A 6.5 kg battery pack, 208 long, 120 wide and 128 mm high, lies low in a mobile robot and is slid out forward for exchange. The tray lies on the flat floor plate and brings the pack level with the caster bridge in front, whose top is 4 mm above that plate. Measured from the pack's middle, x forward, the front bridge begins at x = 93 and the rear one ends at x = -157. Two hoops that hold the pack stand on the tray, with M4 screws into the floor plate at x = -78 and 28, y = ±77.5; their feet are 30 mm wide and reach y = ±85.5. A rear stop has M4 screws at x = -125, y = ±18. Two circuit-board spacers with M3 studs 6 mm long stand at x = -132, y = ±78, over 6.6 mm holes in the floor plate. The yearly need is 100, for dry indoor use.

The pack must slide without meeting a step, so the tray's thickness has to equal the 4 mm bridge height. A flat laser-cut blank of S235 does that with no bending, and zinc plating suits a sliding surface that gets no paint.

The blank is 245 mm long and stops 1 mm short of the front bridge and 4 mm short of the rear one. Its body is 131 mm wide. Three pairs of lobes reach out to y = ±85.5, only where the hoops' feet and the board spacers stand. The hoop and stop screws pass through 4.5 mm holes into the plate below, so the same screws hold the tray. The spacers' holes are tapped M3 in the tray itself.

A 150 × 80 mm opening under the pack saves almost 0.4 kg. The pack still bears on a 20 mm strip along each side.

CAD program (build123d, mm):

```python
"""Battery tray. Level with the front bridge, so that the battery slides out forward.
Origin: on the ground, 48 behind the pack's middle; the floor plate's top is at z = 41."""

from build123d import *

clearance = {3: 3.4, 4: 4.5, 5: 5.5, 6: 6.6, 10: 10.5}  # holes for screws
wall = 3  # of the plastic cover under the floor plate
sides = (1, -1)  # left, right
skirt_z = 32
plate_z = skirt_z + wall
plate_t = 6
plate_top = plate_z + plate_t
caster_x = (172, -140)
bridge_w = 62
bridge_t = 4
bridge_top = plate_top + bridge_t
battery = (208, 120, 128)
battery_x = 48
pad_gap = 3
strap_x, strap_w, strap_t, strap_foot = (-30, 76), 30, 2.5, 20
strap_leg = battery[1] / 2 + pad_gap + strap_t  # from the battery's middle to the outside of a leg
strap_screws = [(x, s * (strap_leg + 12)) for x in strap_x for s in sides]
stop_screw = (18, 18)
board_x = caster_x[1]
power_board_props = [(56, s * 78) for s in sides]
DOWN = (Align.CENTER, Align.CENTER, Align.MAX)


def holes(places, d, depth=None):
    """Holes at these places: through, or blind from the place down its z."""
    with Locations(*places):
        if depth:
            Cylinder(d / 2, depth, align=DOWN, mode=Mode.SUBTRACT)
        else:
            Hole(d / 2)


prop_posts = [(board_x + u, v) for u, v in power_board_props]
battery_stops = [Location((battery_x + battery[0] / 2, 0, bridge_top)), Location((battery_x - battery[0] / 2 - pad_gap, 0, bridge_top), 180)]
stop_screws = [tuple((p * Pos(stop_screw[0], s * stop_screw[1])).position)[:2] for p in battery_stops for s in sides]

x0, x1 = caster_x[1] + bridge_w / 2 + 4, caster_x[0] - bridge_w / 2 - 1
with BuildPart() as tray:
    with BuildSketch(Plane.XY.offset(plate_top)):
        with Locations(((x0 + x1) / 2, 0)):
            RectangleRounded(x1 - x0, 2 * strap_leg, 3)
        with Locations(*[(x, 0) for x in (*strap_x, prop_posts[0][0])]):
            RectangleRounded(strap_w, 2 * (strap_leg + strap_foot), 3)
        with Locations((sum(strap_x) / 2, 0)):
            RectangleRounded(150, 80, 12, mode=Mode.SUBTRACT)
    extrude(amount=bridge_t)
    holes(strap_screws + stop_screws[2:], clearance[4])
    holes(prop_posts, 3)

result = tray.part
```
